A motor module of a robot arm needs a housing that stands it on the link below. Yearly need: four.

Measure from the face on which the module's flange rests (z = 0), on its axis.

- Module: flange 101 mm across; body 85 mm across, reaching to z = -68.5. Six M4 screws on a 93 mm circle, the first on +X, reach 6 mm below z = 0.
- Link: flat face at z = -82 with M6 threads at x = -22, 0 and 22, y = ±26. Two 5 mm dowels stand 8 mm out of it at x = ±11, y = 26.
- A 4.4 mm harness comes through the link's face at x = -20, y = 0, and its slack is drawn back there.
- A release key, 8 x 2 mm, enters from -Y at z = -53.
- Covers leave 105 mm across; at the key, a guide reaches in to radius 46 mm. On +Y and -Y, 8.4 mm screw bosses centred at z = -20 reach in to 45.3 mm from the axis.
- Load: 130 N m about or across the axis.

A deep round pot suits a lathe, so it is bored from 6061-T6 bar; holes and slots follow on the mill.

The bore is 85.1 mm. Below a 101 mm collar the outside shrinks to 90 mm, which passes the key guide with 1 mm to spare and the covers' screw bosses with 0.3 mm. That leaves a 2.45 mm wall, enough for a closed tube: 130 N m across it gives about 9 MPa. The collar is 12 mm long, to hold blind M4 threads 7.2 mm deep.

The floor is 11 mm thick. It sinks the M6 heads 6.4 mm and keeps 4.6 mm under them. The screw rows are 52 mm apart, so a 130 N m tilt adds only 0.8 kN to each of three screws, or 1.5 kN to each of two the other way. Between the rows, a 66 x 22 mm window passes the harness.

One dowel has a round hole. The other has a slot that points at the first, so small errors in pitch do not jam the cup. An 8.5 mm port admits the key.

The model, in build123d:

```python
"""Large joint cup. Carries a module by its flange, and is screwed to the link's frame by its floor.
Here z = 0 is the module's output face; the face on which the flange rests, the brief's z = 0, lies at z = -40."""

import math
from functools import cache
from types import SimpleNamespace as Sizes
from build123d import *

LARGE = Sizes(name="Large", d=85, gear_d=85, post_circle=76, flange_d=101, hub_d=90, count=6, turn=0,
              link=Sizes(m=5, circle=75, length=12), centre=Sizes(m=5, circle=34, length=30, count=8), stack=Sizes(m=4, circle=75, length=40, seat=15), mount=Sizes(m=4, circle=93, length=20),
              ring_hub=46, ring_rim=64, spoke=9, race=62, bore=20, cup=63, cup_boss=44, pilot=66,
              ring=10, bearing=28, boss=31, clamp=37, gear=38, teeth=46, housing=48, stator=58.5, stator_end=81, plate=82, housing_end=84, plate_rim=87, plate_end=92, board=100, tube_end=108, floor=111, bottom=122,
              stator_d=69, rotor_d=41, shaft_d=20, shaft_bore=15.5, shaft_middle=23, tube_d=14, ball=(20, 23.8, 32, 7), seal=(26, 4), nose_seal=(18, 24, 3),
              plate_boss=68, magnet_d=14, magnet_at=26, star_r=29, star_seat=18, disc_spring=(28, 460), lead_d=4, lead_at=31.2,
              loop_at=20, plug_at=28, bus_plug=(20, -8), gauge_plug=22,
              seat=Sizes(m=6, across=(-22, 0, 22), off=26, dowel=(5, 16), dowels=((-11, 26), (11, 26))), window=(66, 22), hub_t=10, lug=Sizes(m=6, half=28, inner=10, face=24, top=33, spots=((-17, 17), (17, 17), (0, 26))))
PILOT = 2
LEAD_IN = 0.5
SLIDE = 0.02
DOWEL_TRAVEL = 1  # of the second dowel of a pair, in its slot
RELEASE_KEY = Sizes(w=8, t=2, point=5, length=42, bow=20, play=0.4, behind=1, port=8.5)  # it goes in so far behind the end plate; port: the hole for it in a cup
SCREWS = {2: (0.4, 3.8, 1.5, 2.4, 4.3), 3: (0.5, 5.5, 2.5, 3.4, 6), 4: (0.7, 7, 3, 4.5, 7.6), 5: (0.8, 8.5, 4, 5.5, 9.5), 6: (1, 10, 5, 6.6, 11), 8: (1.25, 13, 6, 9, 14)}


def polar(r, angle, about=(0, 0)):
    return (about[0] + r * math.cos(math.radians(angle)), about[1] + r * math.sin(math.radians(angle)))


def circle_of(d, count, turn=0, about=(0, 0)):
    return [polar(d / 2, turn + 360 * k / count, about) for k in range(count)]


def bolts(size, which, turn=0):
    """A bolt circle of a joint module."""
    return circle_of(which.circle, size.count, size.turn + turn)


def facing(origin, z, x=None):
    """The place at origin whose Z points along z."""
    return Location(Plane(origin, x_dir=x or ((0, 1, 0) if abs(Vector(z).normalized().X) > 0.9 else Vector(0, 1, 0).cross(Vector(z)) if abs(Vector(z).normalized().Y) < 0.9 else (1, 0, 0)), z_dir=z))


def up(z, spots=((0, 0),)):
    return [Pos(x, y, z) for x, y in spots]


def turn(profile, mode=Mode.ADD, at=Location()):
    """Revolves corners (diameter, z[, chamfer]) about Z."""
    corners, points = [Vector(c[0] / 2, c[1]) for c in profile], []
    for k, (corner, given) in enumerate(zip(corners, profile)):
        beside = (corners[k - 1], corners[(k + 1) % len(corners)])
        points += [corner + (other - corner).normalized() * given[2] for other in beside] if len(given) > 2 else [corner]
    with BuildSketch(Plane(at * Rot(90, 0, 0))) as section:
        Polygon(*points, align=None)
    revolve(section.sketch, Axis(at), mode=mode)


@cache
def cutter(profile):
    with BuildPart() as tool:
        turn(profile)
    return tool.part


def sink(places, *steps, point=False, mode=Mode.SUBTRACT):
    """Holes along -Z of each place, in steps (diameter, depth); point: the last ends in a drill's cone."""
    profile, last = [(0, 0)], 0
    for d, depth in steps:
        profile, last = profile + [(d, -last), (d, -depth)], depth
    with Locations(*places):
        add(cutter((*profile, (0, -last - point * 0.3 * steps[-1][0]))), mode=mode)


def clear(places, m, depth, head=0):
    """Clearance holes for screws, counterbored so deep for their heads."""
    sink(places, *([(SCREWS[m][4], head)] if head else []), (SCREWS[m][3], depth))


def tap(places, m, depth, blind=True):
    """Tapped holes; a blind one is drilled three pitches deeper."""
    pitch = SCREWS[m][0]
    sink(places, (m, depth), *([(m - pitch, depth + 3 * pitch)] if blind else []), point=blind)


def release_depth(s):
    return s.plate_end + RELEASE_KEY.behind


def seat_bolts(s, sides=(-1, 1)):
    return [(x, side * s.seat.off) for side in sides for x in s.seat.across]


def dowel_slot(d, dowels, z0, z1):
    """The first dowel of a pair sets the place. The second only sets the angle, in a slot that points at the first."""
    (x0, y0), (x1, y1) = dowels
    with BuildSketch(Plane.XY.offset(z0)) as plan:
        with Locations((x1, y1)):
            SlotCenterToCenter(DOWEL_TRAVEL, d + SLIDE, rotation=math.degrees(math.atan2(y1 - y0, x1 - x0)))
    extrude(plan.sketch, z1 - z0, mode=Mode.SUBTRACT)


def dowel_room(s):
    return s.seat.dowel[1] / 2 + 1


s = LARGE

top, collar = s.gear + PILOT, s.gear + PILOT + 12
with BuildPart() as cup:
    turn([(s.d + 0.1, -top, LEAD_IN), (s.flange_d, -top, LEAD_IN), (s.flange_d, -collar, LEAD_IN), (s.hub_d, -collar), (s.hub_d, -s.bottom, 1),
          (s.window[1] - 2, -s.bottom), (s.window[1] - 2, -s.floor), (s.d + 0.1, -s.floor)])
    with BuildSketch(Plane.XY.offset(-s.floor)):
        SlotOverall(*s.window)
    extrude(amount=-20, mode=Mode.SUBTRACT)
    tap(up(-top, bolts(s, s.mount)), s.mount.m, s.mount.length - top + s.bearing - PILOT + 1.2)
    clear(up(-s.floor, seat_bolts(s)), s.seat.m, 20, head=s.seat.m + 0.4)
    sink(up(-s.floor, s.seat.dowels[:1]), (s.seat.dowel[0], 20))
    dowel_slot(s.seat.dowel[0], s.seat.dowels, -s.bottom, dowel_room(s) - s.bottom)
    sink([facing((0, -s.hub_d / 2, -release_depth(s)), (0, -1, 0))], (RELEASE_KEY.port, s.hub_d - s.d))

result = cup.part
```
